Customers bolt their grippers to the last link of a robot arm, which therefore has to end in an ISO 9409-1-80-6-M8 face with a 50 H7 recess and an 8 mm dowel at 90 degrees; 300 a year. At its other end it fits over the wrist's output spigot, 93.96 across and 17 long, which has eight radial M5 threads 7 mm from the link's end and, at an angle midway between two of them, a 4 mm dowel at radius 43; a rubber band 14 wide, 1.5 thick and 108 across outside covers the screws. It carries 35 kg and 204 N m, and a sensor lead from inside ends at the tool face in an M20 x 1.5 panel socket, 18 long behind its flange.

Both faces are round and must be true to each other, so I turn the piece from 6061-T6 and drill it. It is 55 mm long: room for the wrist socket, the panel socket with its nut, and the gripper's threads.

The wrist end is a 94 mm bore, 17 deep, with countersunk radial holes. At 204 N m each of the eight screws takes about 204 / (8 x 0.047) = 540 N in shear. A step to 105 over 14 mm sinks the band.

Toward the tool the outside drops from 108 to 100. A 64 mm cavity leaves an 18 mm wall there for the six M8 threads, which are 17 deep. Between cavity and recess a 6 mm web has a 20.5 mm hole for the panel socket. The socket sits inside the 6 mm deep recess, and its nut goes on from the open wrist end before assembly.

The part in CadQuery (millimetres):

```python
"""Tool flange."""

import math
import cadquery as cq

CLEAR = 5.5
TAP_DRILL = 6.8
DRILLED_SLIP = 0.1  # a dowel is tight in one piece, and has so much play in the other
EDGE = 0.5  # lead-in chamfer
BORE, DEEP = 94, 17
NECK, BAND = 108, 14
BAND_T = 1.5
TOOL_D, TOOL_HIGH = 100, 55  # ISO 9409-1-80-6-M8
TOOL_RECESS = (50, 6)
TOOL_PCD = 80
TOOL_DOWEL = 8
LINK_DOWEL = 4
SOCKET_HOLE = 20.5  # an M12 connector with an M20 x 1.5 mounting thread, in the recess's floor
SINK = 0.4  # a countersunk head lies so far under a round face
POINT = math.tan(math.radians(31))


def tool_flange_section():
    """z = 0 at the wrist; the tool face, at the far end, is ISO 9409-1-80-6-M8."""
    bore, neck, tool, recess = BORE / 2, NECK / 2, TOOL_D / 2, TOOL_RECESS[0] / 2
    face = -TOOL_HIGH
    floor = face + TOOL_RECESS[1]
    slope = math.atan2(2, neck - tool)
    return [
        (bore, -0.8), (bore + 0.8, 0),
        (neck - BAND_T, 0), (neck - BAND_T, -BAND), (neck, -BAND),
        (neck, -29), (neck - math.cos(slope), -30 - math.sin(slope)),
        (tool, -32), (tool, face + 1), (tool - 1, face),
        (recess + EDGE, face), (recess, face + EDGE), (recess, floor),
        (SOCKET_HOLE / 2, floor), (SOCKET_HOLE / 2, face + 12),
        (32, face + 12), (32, face + 22),
        (bore - 9, face + 25), (bore - 9, -DEEP), (bore, -DEEP),
    ]


def tool_screw_hole():
    r, tap_depth, depth = TAP_DRILL / 2, 17, 20
    return (
        cq.Workplane("XZ", origin=(TOOL_PCD / 2, 0, -TOOL_HIGH))
        .polyline([(0, 0), (4, 0), (4, tap_depth), (r, tap_depth), (r, depth), (0, depth + r * POINT)])
        .close()
        .revolve(360, (0, 0), (0, 1))
    )


def tool_dowel_hole():
    r, depth = TOOL_DOWEL / 2, TOOL_DOWEL + 1
    return (
        cq.Workplane("YZ", origin=(0, TOOL_PCD / 2, -TOOL_HIGH))
        .polyline([(0, 0), (r, 0), (r, depth), (0, depth + r * POINT)])
        .close()
        .revolve(360, (0, 0), (0, 1))
    )


def radial_screw_hole():
    r, head = CLEAR / 2, (2.24 * 5 + 2 * SINK) / 2
    return (
        cq.Workplane("XZ", origin=(NECK / 2 - BAND_T, 0, -7))
        .polyline([(0.5, 0), (0.5, head + 0.5), (r - head, r), (-7, r), (-7, 0)])
        .close()
        .revolve(360, (0, 0), (1, 0))
    )


def link_dowel_hole():
    """Between a spigot's end and its socket's floor: a link goes on in one position only."""
    r, depth = (LINK_DOWEL + DRILLED_SLIP) / 2, LINK_DOWEL + 2
    return (
        cq.Workplane("YZ", origin=(0, (BORE - 4 - LINK_DOWEL) / 2, -DEEP))
        .polyline([(0, 0), (r, 0), (r, -depth), (0, -depth - r * POINT)])
        .close()
        .revolve(360, (0, 0), (0, 1))
    )


def make_tool_flange():
    flange = cq.Workplane("XZ").polyline(tool_flange_section()).close().revolve(360, (0, 0), (0, 1))

    # tool screws
    screw = tool_screw_hole()
    for k in range(6):
        flange = flange.cut(screw.rotate((0, 0, 0), (0, 0, 1), 60 * k))

    # dowel
    flange = flange.cut(tool_dowel_hole())

    # radial screws
    screw = radial_screw_hole()
    for k in range(8):
        flange = flange.cut(screw.rotate((0, 0, 0), (0, 0, 1), 22.5 + 45 * k))

    # link dowel
    return flange.cut(link_dowel_hole())


result = make_tool_flange()
```
